Six hundred of these a year guide and seal the stem of a small air-driven safety bolt on a robot tool changer. The stem is ground steel, 11.96 across, and slides 20 each way at every tool change. The bush sits in a steel block, in a 20 seat 9 deep that has a 12.1 hole beyond it. Air of up to 8 bar on the inner side must not escape along the stem, which a 12 × 2 O-ring is to seal. At the end of its stroke the bolt's 18 mm collar strikes the inner face with up to 580 N.

Bronze slides well on a ground steel stem, so the bush is CuSn12, turned from bar with seat, bore and groove in one chucking.

Outside it is 20.05, a 0.05 press in the seat, and it is 9 long to finish flush with the block. Both the air and the collar push it further into its seat, so it needs nothing else to hold it. The bore is 12.1, the same as the hole beyond.

The O-ring groove is in the middle, 15.5 at the floor and 2.8 wide. It squeezes the 2 mm cord by 11%, enough to seal with little drag, and leaves 2.6 of guiding land at each side, inside the broken edges. The collar bears on the face between 13.1 and 18, about 120 mm², so 580 N is 5 MPa. Broken edges of 0.5 ease pressing and let the stem in.

The part in build123d (millimetres):

```python
"""Guide bush."""

from build123d import *

PRESS = 0.05
EDGE = 0.5
STEM_GROOVE = (15.5, 2.8)
BLOCK_HOLE = 12.1
GUIDE_D = 20
GUIDE_L = 9
BOLT_D = 12
UP = (Align.CENTER, Align.CENTER, Align.MIN)


def section(*points):
    """Half section of a turned piece: (r, z), or (r, z, radius) at a rounded corner."""
    with BuildSketch(Plane.XZ, mode=Mode.PRIVATE) as half:
        with BuildLine():
            Polyline([p[:2] for p in points], close=True)
        make_face()
        for r, z, radius in (p for p in points if len(p) == 3):
            fillet(half.vertices().sort_by_distance((r, z, 0))[0], radius)
    return half.sketch


def band(d1, d2, z, width):
    """Half section of a ring or groove, with its middle at z."""
    return section((d1 / 2, z - width / 2), (d2 / 2, z - width / 2), (d2 / 2, z + width / 2), (d1 / 2, z + width / 2))


with BuildPart() as guide:
    Cylinder((GUIDE_D + PRESS) / 2, GUIDE_L, align=UP)
    Hole(BLOCK_HOLE / 2)
    chamfer(guide.edges().filter_by(GeomType.CIRCLE), EDGE)
    revolve(band(BOLT_D, STEM_GROOVE[0], GUIDE_L / 2, STEM_GROOVE[1]), mode=Mode.SUBTRACT)

result = guide.part
```
